Design the shelf of a book bay: 10,000 a year, dry rooms, 590 N evenly spread as proof load, and at most 5 mm sag under 490 N.

Measure x from mid-length, y forward from the posts, z up from the shelf's underside. The top is at z = 25. Books are 200 deep.

An end plate at each end has its inner face at x = 446.25 and an open hem along its foot. The hem's gap is 1.8 wide, with its floor at z = 1.5. Its inner leg fills x = 442.95 to 444.45. From y = 4 to 59 and 124 to 222 the leg flares inboard to x = 440.3 at z = 22.5. At y = 0 to 4 and 222 to 225 it is only 5.5 high, and there it can carry the shelf. A springy tongue in the leg, z = 10 to 17 with the leg open below it down to z = 5.5, spans y = 59 to 121 with its free end at 121. The shelf must snap under it.

The shelf is a pan of 1.2 mm DC01, 891.9 x 222 mm, with 25 mm long edges and 14 mm returns. At 590 N it bends by 65 N m on about 1,080 mm³, or 61 MPa at mid-span. At 490 N it sags about 3.5 mm, most of it the top bowing between the edges.

The long edges stand on the hem's low ends. Their lower corners are cut up by 5.5 mm and back by 7 mm, which also keeps the returns clear of the hem. The end flanges are 23 mm deep and stop 0.5 mm above the hem's floor, so they locate the shelf without carrying it.

A barb 8 mm wide and 5 mm long, lanced at the middle of each flange, leans 13 degrees inboard and catches the tongue by 0.8 mm.

At this number the blank is notched, lanced and sheared from coil, then folded. A 5 mm hole in each flange serves the die's pilots and the coating hooks. The corner reliefs are the weak spot and need a proof load.

The model, in CadQuery:

```python
"""Shelf. The origin is the middle of its top, at the brief's y = 113 and z = 25; here y runs to the rear."""

import cadquery as cq

WIDTH = 950
TUBE_W = 40
POST_X = (WIDTH - TUBE_W) / 2
SLOT_ROWS = 16
HOOK_X = POST_X - SLOT_ROWS / 2  # the middle of an end plate's thickness
SHEET = 1.2  # thickness and inside bend radius
RELIEF = 0.8  # corner reliefs reach so far past a bend
SHELF_D = 222
SHELF_EDGE = 25
SHELF_RETURN, SETBACK = 14, 7  # turned in under both long edges, and stopping short of the ends
SHELF_END = 23  # flange that stands in an end plate's hem
BARB_W, BARB_L, BARB_RISE, BARB_ROOT = 8, 5, 13, 20.5  # lanced in that flange, its root so far under the shelf's top
PILOT_D, PILOT_Y, PILOT_Z = 5, 80, 13  # hole in that flange, for the die's pilots and the coating line's hooks
BOOKEND_T = 1.5
GUTTER_R = 0.9
SILL_H = 5.5
SHELF_L = 2 * (HOOK_X - BOOKEND_T / 2 - GUTTER_R) + SHEET
UP = (True, True, False)


def channel(plane, length, width, depth, lip=0):
    """Folded sheet, open downward, its outer face on z = 0."""
    height = depth if lip else depth + 2 * SHEET
    flat, upright = width - 4 * SHEET, height - 4 * SHEET  # between the bends' centres
    outside = (
        cq.Workplane(plane)
        .center(0, -height / 2)
        .rect(flat, upright)
        .offset2D(2 * SHEET)
        .extrude(length / 2, both=True)
    )
    inside = (
        cq.Workplane(plane)
        .center(0, -height / 2)
        .rect(flat, upright)
        .offset2D(SHEET)
        .extrude(length / 2, both=True)
    )
    mouth = (
        cq.Workplane(plane)
        .center(0, -height)
        .rect(width - 2 * lip, 4 * SHEET)
        .extrude(length / 2, both=True)
    )
    return outside.cut(inside).cut(mouth)


def pan(length, end, sill):
    """The shelf, folded down on all four sides; the long edges are cut back at their lower corners, up to sill."""
    bend = 2 * SHEET
    reliefs = cq.Workplane("XY").rarray(length, 1, 2, 1).box(2 * bend, SHELF_D, 2 * (bend + RELIEF))
    setbacks = (
        cq.Workplane("XY", origin=(0, 0, -SHELF_EDGE))
        .rarray(length, 1, 2, 1)
        .box(2 * SETBACK, SHELF_D, 2 * sill)
    )
    return (
        channel("YZ", length, SHELF_D, SHELF_EDGE, SHELF_RETURN)
        .cut(reliefs)
        .cut(setbacks)
        .union(channel("XZ", SHELF_D - 2 * bend, length, end))
    )


pilot = (
    cq.Workplane("YZ")
    .center(PILOT_Y, -PILOT_Z)
    .circle(PILOT_D / 2)
    .extrude(SHELF_L / 2, both=True)
)
shelf = pan(SHELF_L, SHELF_END, SILL_H).cut(pilot)

root = ((SHELF_L - SHEET) / 2, 0, -BARB_ROOT)
window = cq.Workplane("XY").box(SHEET, BARB_W, BARB_L + 0.1, centered=UP).translate(root)
barb = (
    cq.Workplane("XY")
    .box(SHEET, BARB_W, BARB_L, centered=UP)
    .rotate((0, 0, 0), (0, 1, 0), -BARB_RISE)
    .union(cq.Workplane("XZ").circle(SHEET / 2).extrude(BARB_W / 2, both=True))
    .translate(root)
)
for turn in (0, 180):
    shelf = shelf.cut(window.rotate((0, 0, 0), (0, 0, 1), turn))
    shelf = shelf.union(barb.rotate((0, 0, 0), (0, 0, 1), turn))

result = shelf
```
